The lower of two stands on a robot's head carries a single camera. It has to be stiff, since its aim is calibrated once, and open enough for a spanner.

Datum: the centre of its four mounting holes on the foot plate's top face. Sizes in mm.

- Mounting: M6 screws from below at 12 fore and aft, 13 to each side.
- The camera's bracket bolts flat to the stand's outward face, 33 outward of datum. Its two M5 screws are 137 up, at 3 behind and 19 ahead of datum. The bracket's hole for the rear one is 7 wide, so that the camera can be tilted about the front one before both are tightened.
- The bracket's shelf passes over the stand with its underside 156 up. The head of the camera's tripod screw, 11 across, hangs below it to 152.5 up, at 26 behind and 11 outward of datum.
- Foot plate: reaches 58 behind, 50 ahead and 47 outward.

Camera, lens and bracket weigh 0.4 kg, and the robot brakes at up to 2.6 m/s². All nuts go on from inside. We build 25 robots a year with one stand each.

An open-sided box is stiff in every direction and still lets a hand reach its nuts. At 25 a year it is pocketed from sawn 6061 bar. There is no weld to pull the camera's face out of square.

The box is 70 mm wide, 151 mm high and 60 mm deep. With the camera level, its top is 5 mm under the bracket's shelf and 1.5 mm under the tripod screw's head. That is too little for aiming. The wide hole lets the bracket move 1 mm either way, 22 mm from the front screw, and the head's far edge is 50.5 mm from that screw. Tilting the camera fully up would lower the head by 1 × 50.5 / 22 = 2.3 mm, onto the box, and play in the other holes can add 1.2 mm. The box must come down to 148 mm, with its top thinned from 6 to 4 mm. That leaves 4.5 mm under the level head, and the ceiling is still 7 mm above the middle of the M5 nuts. The closed wall faces outward and takes the bracket; the pocket opens inward.

The back and floor carry screws and are 6 mm, as is the top. The two sides are 4 mm.

The pocket is 54 mm deep, so its corners have an 11 mm radius. A cutter up to 22 mm then reaches the bottom without being slender. The floor stays flat to 20 mm either side of the middle, and the M6 nuts at 12 mm sit fully on it.

The load is a few newtons, so stiffness and screw faces set the walls. It is tumbled and painted.

The model, in CadQuery:

```python
"""Head box. The origin is the middle of its outward face; x points ahead, y up and z inward. The brief's datum lies at (0, -75.5, 33)."""

import cadquery as cq

FLANGE_TOP = 912
ARM_T = 8
FOOT_Z, FOOT_T = FLANGE_TOP + ARM_T, 5
FOOT_TOP = FOOT_Z + FOOT_T
STAND_Y = 97  # outer faces of the camera brackets
BOX_X, BOX_W, BOX_H, BOX_DEPTH = 140, 70, 151, 60
BOX_WALL, BOX_SIDE, BOX_CORNER_R = 6, 4, 11
BOX_FEET = [(x, y) for x in (128, 152) for y in (48, 74)]
BRACKET_T = 3
BRACKET_BOLTS = (-45, -23)
BRACKET_BOLT_DROP = 22
CAMERA_X, CAMERA_Z = 114, 1084  # its foot
CLEAR = {3: 3.4, 4: 4.5, 5: 5.5, 6: 6.6, 8: 9}

# Stand positions in the frame of the box
BOX_Y, BOX_Z = STAND_Y - BRACKET_T, FOOT_TOP + BOX_H / 2
FOOT_HOLES = [(x - BOX_X, BOX_Y - y) for x, y in BOX_FEET]
BOLT_HOLES = [(CAMERA_X - x - BOX_X, CAMERA_Z - BRACKET_BOLT_DROP - BOX_Z) for x in BRACKET_BOLTS]


def box_pocket():
    return (
        cq.Workplane("XY", origin=(0, 0, BOX_WALL))
        .rect(BOX_W - 2 * BOX_SIDE, BOX_H - 2 * BOX_WALL)
        .extrude(BOX_DEPTH)
        .edges("|Z")
        .fillet(BOX_CORNER_R)
    )


box = (
    cq.Workplane("XY")
    .box(BOX_W, BOX_H, BOX_DEPTH, centered=(True, True, False))
    .cut(box_pocket())
    # foot screws, through the lower wall
    .copyWorkplane(cq.Workplane("XZ", origin=(0, -BOX_H / 2, 0)))
    .pushPoints(FOOT_HOLES)
    .circle(CLEAR[6] / 2)
    .cutBlind(-BOX_WALL)
    # camera bracket bolts, through the outward wall
    .copyWorkplane(cq.Workplane("XY"))
    .pushPoints(BOLT_HOLES)
    .circle(CLEAR[5] / 2)
    .cutBlind(BOX_WALL)
)

result = box
```
